Two nested compression springs in a steel tube, 230 mm outside and 220 mm inside, push against the tube's lower end with up to 12.6 kN, while a 90 mm rod slides through the same end over a 303 mm stroke. Design the part that closes that end for good: counted inward from the tube's edge, the outer spring (175 mm inside) ends at 10 mm and the inner one (138 mm inside) at 18 mm, and both must stay centred. Outside it holds a plastic guide ring for the rod, 103.8 mm across and 20 mm high, under a 150 mm retaining ring with four 6.6 mm holes on a 130 mm circle; the ring has to be changeable, the hall is wet, and 600 are made a year.

Tube, springs, rod and rings are round and share one axis, so this part is turned, in two chuckings. It is S355 because it gets welded to the tube. A spigot of 219.8 mm enters the tube by 10 mm and centres it; a flange 18 mm thick and 230 mm across meets the tube's edge. A weld there with a 5 mm throat sees less than 4 MPa from the springs. With a square edge, though, flange and tube would meet flush and without a groove, which leaves no room for that throat. So the flange's edge at the tube has a chamfer of 4 mm at 45 degrees. That leaves 1 mm of the flange's face for the 5 mm wall to stop against, and the weld melts through it to the full throat.

Inside, two steps of 172 and 134 mm diameter stand in the springs and leave 3 to 4 mm of play, so the coils stay centred without rubbing. The 92 mm bore clears the rod all round, because only the guide ring may touch it. That ring lies in a recess of 104 mm, 20.2 mm deep, so the retaining ring does not pinch it. Four blind M6 threads hold the retaining ring.

The model, in CadQuery:

```python
"""Balancer cap. Z runs outward along the tube's axis, and the tube's edge lies at Z = 744."""

import math
import cadquery as cq

DRILL_POINT = 118
PITCH = {6: 1}
CAN_D = 230
CAN_TO = 744
CAN_END = 762
CAN_SPIGOT = 10
WELD_BEVEL = 4  # on the flange's edge, as room for the weld; the tube's wall stops against the 1 mm of face that is left
GUIDE_D = 104
GUIDE_H = 20
PISTON_HUB = 20
SPRING_SPIGOTS, SPRING_STEP = (86, 67), 8  # radii that centre the springs; the inner one stands on the outer one's spigot

CAP_SEAT = CAN_TO - CAN_SPIGOT
SPRING_SEATS = [
    (SPRING_SPIGOTS[1] - 2, -PISTON_HUB),
    (SPRING_SPIGOTS[1], 2 - PISTON_HUB),
    (SPRING_SPIGOTS[1], -SPRING_STEP),
    (SPRING_SPIGOTS[0] - 1, -SPRING_STEP),
    (SPRING_SPIGOTS[0], 1 - SPRING_STEP),
    (SPRING_SPIGOTS[0], 0),
]
PROFILE = [
    (46, CAP_SEAT - PISTON_HUB),
    *((r, CAP_SEAT + z) for r, z in SPRING_SEATS),
    (108.9, CAP_SEAT),
    (109.9, CAP_SEAT + 1),
    (109.9, CAN_TO),
    (CAN_D / 2 - WELD_BEVEL, CAN_TO),
    (CAN_D / 2, CAN_TO + WELD_BEVEL),
    (CAN_D / 2, CAN_END - 5),
    (CAN_D / 2 - 5, CAN_END),
    (GUIDE_D / 2 + 1, CAN_END),
    (GUIDE_D / 2, CAN_END - 1),
    (GUIDE_D / 2, CAN_END - GUIDE_H - 0.2),
    (46, CAN_END - GUIDE_H - 0.2),
]


def tapped_hole(d, depth):
    """A tapped hole with its drill's point, sunk from Z = 0."""
    drill = d - PITCH[d]
    drilled = depth + 3 * PITCH[d]  # how deep the drill's full diameter goes
    point = drill / 2 / math.tan(math.radians(DRILL_POINT / 2))
    return (
        cq.Workplane("XZ")
        .polyline([
            (0, 2),
            (d / 2, 2),
            (d / 2, -depth),
            (drill / 2, -depth),
            (drill / 2, -drilled),
            (0, -drilled - point),
        ])
        .close()
        .revolve(360, (0, 0, 0), (0, 1, 0))
        .val()
    )


clamp_ring_tap = tapped_hole(6, 13)
clamp_ring_taps = (
    cq.Workplane("XY", origin=(0, 0, CAN_END))
    .polarArray(65, 0, 360, 4)
    .eachpoint(lambda place: clamp_ring_tap.moved(place), True)
)

result = (
    cq.Workplane("XZ")
    .polyline(PROFILE)
    .close()
    .revolve(360, (0, 0, 0), (0, 1, 0))
    .cut(clamp_ring_taps)
)
```
